A robot's controller board must slide out at the front with its sockets once the hood is off; with the hood on, its panel fills an opening in the hood's front, 242 mm wide and 64 mm high, whose lower left corner is the datum (x right, y rearward, z up; all in mm). The board covers x 2 to 172, y 3 to 153, 25 above the floor pan at z = 0, with M3 holes at (8, 31), (70, 31), (166, 31), (8, 147), (87, 103) and (166, 147). Its USB socket, 15 x 7.5, is centred at x = 23, z = 30.4 and its LAN socket, 17 x 14, at x = 47.5, z = 33.6; three 25-pole D-sub sockets go at x = 211, z = 16, 34 and 52. The pan has M4 nuts at x = -9 and 214, y = 40, reached from above with the hood off; other units start at y = 197, and 150 a year are needed.

Board and sockets have to move as one, so front and floor are one piece: 1.5 mm DC01 sheet, laser-cut, with a single bend, then powder coated.

The front is 240.8 mm wide and leaves 0.6 mm at each side of the opening. It is 63 mm high and leaves 1 mm at the top: powder on both edges takes up to 0.2 mm of that, and a bent flange can be 0.3 mm too high, so at least 0.5 mm stays free. A gap of 0.3 mm would be 0.2 mm short, and the front could catch on the hood. The floor runs 156 mm back, just past the board, and slides on the pan. Six 4.2 mm holes take clinched standoffs for the board.

- The USB and LAN windows are 1.5 mm larger than their sockets, to take up the board's position.
- Each D-sub has a 41.4 x 10.4 mm cutout with two 3.1 mm holes, 47 mm apart, for M3 jack posts. Powder 0.06 to 0.1 mm thick would narrow these to 2.98 to 2.9 mm, and the standoffs' holes by as much, so all twelve are plugged while the panel is coated.
- The left nut lies outside the opening, so a small ear of the floor reaches out to it. Both screws then stand clear of the board, and a driver gets to them from above.

The part in build123d (millimetres):

```python
"""Access panel. Its floor slides on the pan, and brings the controller board out with it.

The datum, the opening's lower left corner, lies at (1, 0, 12) here."""

from build123d import *

UP = (0, 0, 1)
RIGHT = (1, 0, 0)
FRONT = (0, -1, 0)
SIDES = (-1, 1)


def spots(way, points):
    """Places of holes and screws: each lies on a face that looks this way."""
    return [Plane(origin=point, z_dir=way).location for point in points]


def on(frame, places):
    """Places given in a unit's frame, as they lie in the frame round it."""
    return [frame * place for place in places]


CLEARANCE = {2.5: 2.9, 3: 3.4, 4: 4.5, 5: 5.5, 6: 6.6, 8: 9}  # ISO 273 medium
CLINCH_HOLE = {3: 4.2, 4: 5.4}
PANEL_T = 1.5
SEAM = 0.6
TOP_SEAM = 1  # wider, as the bend's tolerance moves the front's upper edge
RIM = 12
ACCESS_X, ACCESS_TOP, DRAWER_DEPTH = (1, 243), 76, 156
ACCESS_SCREWS = spots(UP, [(x, 40, RIM + PANEL_T) for x in (-8, 215)])  # reached from above when the hood is off
BOARD_T = 1.6
USB_X, LAN_X, USB_SIZE, LAN_SIZE = 21, 45.5, (15, 7.5), (17, 14)  # from the controller board's left edge
DSUB_W = 41
DSUB_H = 10
JACK_SPAN = 47
FRONT_SOCKETS = [Plane(origin=(212, 0, z), x_dir=RIGHT, z_dir=FRONT).location for z in (64, 46, 28)]
JACKS = spots(UP, [(s * JACK_SPAN / 2, 0, 0) for s in SIDES])
POST_H = 25
CONTROLLER = Pos(3, 3, RIM + POST_H)
CONTROLLER_POSTS = [(6, 28), (68, 28), (164, 28), (6, 144), (85, 100), (164, 144)]


def peg(d, z0, z1, at=(Location(),), mode=Mode.ADD):
    with Locations(*[place * Pos(0, 0, (z0 + z1) / 2) for place in at]):
        Cylinder(d / 2, abs(z1 - z0), mode=mode)


def holes(places, d, depth, start=0):
    peg(d, -start, -depth, places, Mode.SUBTRACT)


def clear(places, m, depth):
    """Clearance holes for screws of size m."""
    holes(places, CLEARANCE[m], depth)


def outline(plane, points, radius=0, inner=None):
    """A polygon with round corners; inner: another radius for the hollow ones."""
    with BuildSketch(plane) as sketch:
        Polygon(*points, align=None)
        corners = [Vector(p) for p in points]
        turns = [(b - a).cross(c - b).Z for a, b, c in zip(corners[-1:] + corners, corners, corners[1:] + corners[:1])]
        area = sum(a.cross(b).Z for a, b in zip(corners, corners[1:] + corners[:1]))
        for corner, turn in zip(corners, turns):
            if r := inner if inner and turn * area < 0 else radius:
                fillet(sketch.vertices().sort_by_distance(corner)[0], r)
    return sketch.sketch


def rounded(plane, x0, x1, y0, y1, radius):
    return outline(plane, [(x0, y0), (x1, y0), (x1, y1), (x0, y1)], radius)


def slab(x0, x1, y0, y1, z0, z1, radius, mode=Mode.ADD):
    """A block with round upright corners."""
    extrude(rounded(Plane.XY.offset(z0), x0, x1, y0, y1, radius), z1 - z0, dir=UP, mode=mode)


def folded(plane, points, t, start, end):
    """A bent strip from start to end along the plane's normal; the metal lies to the left of the points."""
    line = [Vector(p) for p in points]
    normals = [Vector(0, 0, 1).cross(b - a).normalized() for a, b in zip(line, line[1:])]
    other = [p + (a + b) * (t / (1 + a.dot(b))) for p, a, b in zip(line, normals[:1] + normals, normals + normals[-1:])]
    with BuildSketch(plane.offset(start)) as section:
        Polygon(*[(p.X, p.Y) for p in line + other[::-1]], align=None)
        for p, q, a, b in zip(line[1:], other[1:], normals, normals[1:]):
            outer, inner = (p, q) if a.cross(b).Z > 0 else (q, p)
            fillet(section.vertices().sort_by_distance(inner)[0], t)
            fillet(section.vertices().sort_by_distance(outer)[0], 2 * t)
    extrude(section.sketch, end - start, dir=plane.z_dir)


def windows(places, length, width, depth, radius=0.5):
    for place in places:
        extrude(rounded(Plane(place), -length / 2, length / 2, -width / 2, width / 2, radius), depth, dir=-Plane(place).z_dir, mode=Mode.SUBTRACT)


def flat_spots(points, z=0):
    return spots(UP, [(x, y, z) for x, y in points])


def dsub_cutouts(places):
    windows(places, DSUB_W + 0.4, DSUB_H + 0.4, PANEL_T, 2)
    holes([place * jack for place in places for jack in JACKS], 3.1, PANEL_T)


with BuildPart() as part:
    folded(Plane.YZ, [(0, ACCESS_TOP - TOP_SEAM), (0, RIM), (DRAWER_DEPTH, RIM)], PANEL_T, ACCESS_X[0] + SEAM, ACCESS_X[1] - SEAM)
    x, y, _ = ACCESS_SCREWS[0].position
    slab(x - 8, ACCESS_X[0] + 8, y - 10, y + 10, RIM, RIM + PANEL_T, 3)
    clear(ACCESS_SCREWS, 4, PANEL_T)
    holes(on(CONTROLLER, flat_spots(CONTROLLER_POSTS, PANEL_T - POST_H)), CLINCH_HOLE[3], PANEL_T)
    for x, (width, height) in ((USB_X, USB_SIZE), (LAN_X, LAN_SIZE)):
        mouth = (CONTROLLER * Pos(x, -CONTROLLER.position.Y, BOARD_T + height / 2)).position
        windows([Plane(origin=mouth, x_dir=RIGHT, z_dir=FRONT).location], width + 1.5, height + 1.5, PANEL_T)
    dsub_cutouts(FRONT_SOCKETS)

result = part.part
```
